- This plate closes the top of a small wind turbine's frame. The rotor hangs from it, and the generator's stator and a circuit board sit under it.
- Datum: the rotor's axis and the plate's underside; angles from +x.
- Three posts at 90, 210 and 330 degrees, 20 wide by 10 deep, centred at radius 147. Two M4 threads each, at radius 145, 6.8 either side of the post line.
- Bearing housing from below: 18.8 spigot, 37 flange, M3 threads at radius 15 on the post lines.
- Stator: six M3 screws at radius 49, every 60 degrees from 15, with 6 mm sleeves below.
- Self-clinching M3 standoffs, 4.2 shank, at (85, -74), (102, -20) and (119.1, -57.8).
- Loads: 21 N sideways and 10 N down at the bearing, 1.2 N m from the stator.
- Mass at most 0.3 kg. Outdoors.
- 1,500 a year.

Mass decides the material. This outline in 2 mm steel weighs about 0.68 kg; in aluminium it is 0.23, inside the 0.3 allowed. I take 5052-H32, which folds without cracking at an inside radius of one thickness and is soft enough for the standoffs to clinch into.

The loads are small, but the rotor's bearing sits in the middle of a wide sheet, so three edges are folded down to 8 overall to stiffen it. The corners are clipped at 153, just past the posts.

Nothing needs a thread here. The posts' screws pass 4.5 holes, the stator's 3.4 holes, and the housing's screws are countersunk round a 19 hole for the spigot. So the plate is laser cut, folded and painted, without a tool of its own.

The part in CadQuery (millimetres):

```python
"""Top plate."""

from math import cos, radians, sin
import cadquery as cq

M3_CLEAR = 3.4
M4_CLEAR = 4.5
SINK_D, SINK_HOLE = 6.72, 4  # seat of an ISO 10642 M3 head; the wide hole leaves a land in 2 mm sheet
POST_R, POST_ANGLES = 147, (90, 210, 330)
PORTS = [(-2, -6.8), (-2, 6.8)]
PLATE_T, PLATE_SIDE, PLATE_CORNER = 2, 89, 153  # thickness; from the axis to a flange and to a corner
FLANGE_L, FLANGE_H, FLANGE_BEND, FLANGE_SLOPE, FLANGE_ROUND = 249, 8, 2, 4, 6
FLAT_SIDE = PLATE_SIDE - PLATE_T - FLANGE_BEND
HOUSING_HOLE = 19
HOUSING_SCREW_R = 15
STUD_R = 49
STUDS = 6
STATOR_TURN = 15
BOARD_AT = (93.5, -47)
BOARD_SCREWS = [(-8.5, 27), (8.5, -27)]
STANDOFF_D = 4.2
CLIP_R = 132
CLIP_SCREW = 9.5


def polar(r, angle):
    return r * cos(radians(angle)), r * sin(radians(angle))


def circle_of(r, count, start=0):
    return [polar(r, start + i * 360 / count) for i in range(count)]


def turned(point, angle):
    x, y = point
    c, s = polar(1, angle)
    return x * c - y * s, x * s + y * c


POST_HOLES = [turned((POST_R + x, y), a) for a in POST_ANGLES for x, y in PORTS]
HOUSING_HOLES = circle_of(HOUSING_SCREW_R, 3, POST_ANGLES[0])
STUD_HOLES = circle_of(STUD_R, STUDS, STATOR_TURN)
BOARD_HOLES = [(BOARD_AT[0] + x, BOARD_AT[1] - y) for x, y in BOARD_SCREWS]
CLIP_HOLE = turned((CLIP_R, CLIP_SCREW), POST_ANGLES[2])
STANDOFF_HOLES = BOARD_HOLES + [CLIP_HOLE]


def triangle(side):
    """A triangular sheet, side from the axis to each edge, with a corner on +x."""
    return cq.Workplane("XY").polygon(3, 4 * side).extrude(PLATE_T)


def plate_flat():
    """The flat middle of a frame plate, with its holes."""
    return (
        triangle(FLAT_SIDE)
        .rotate((0, 0, 0), (0, 0, 1), 90)
        .intersect(triangle(PLATE_CORNER).rotate((0, 0, 0), (0, 0, 1), -90))
        .faces(">Z")
        .workplane(origin=(0, 0, PLATE_T))
        .pushPoints([(0, 0)])
        .hole(HOUSING_HOLE)
        .pushPoints(POST_HOLES)
        .hole(M4_CLEAR)
        .pushPoints(STUD_HOLES)
        .hole(M3_CLEAR)
        .pushPoints(STANDOFF_HOLES)
        .hole(STANDOFF_D)
        .pushPoints(HOUSING_HOLES)
        .cskHole(SINK_HOLE, SINK_D, 90)
    )


def flange_straight():
    """The straight part of a flange, hanging from the bend."""
    drop, half = FLANGE_H - PLATE_T - FLANGE_BEND, FLANGE_L / 2
    return (
        cq.Workplane("XZ", origin=(0, PLATE_T - PLATE_SIDE, -FLANGE_BEND))
        .polyline([(-half, 0), (FLANGE_SLOPE - half, -drop), (half - FLANGE_SLOPE, -drop), (half, 0)])
        .close()
        .extrude(PLATE_T)
        .edges("|Y")
        .edges("<Z")
        .fillet(FLANGE_ROUND)
    )


bend_outer = FLANGE_BEND + PLATE_T
flange = (
    cq.Workplane("YZ", origin=(0, -FLAT_SIDE, -FLANGE_BEND))
    .moveTo(0, FLANGE_BEND)
    .lineTo(0, bend_outer)
    .threePointArc(polar(bend_outer, 135), (-bend_outer, 0))
    .lineTo(-FLANGE_BEND, 0)
    .threePointArc(polar(FLANGE_BEND, 135), (0, FLANGE_BEND))
    .close()
    .extrude(FLANGE_L / 2, both=True)
    .union(flange_straight())
)

plate = plate_flat()
for angle in (0, 120, 240):
    plate = plate.union(flange.rotate((0, 0, 0), (0, 0, 1), angle))

result = plate
```
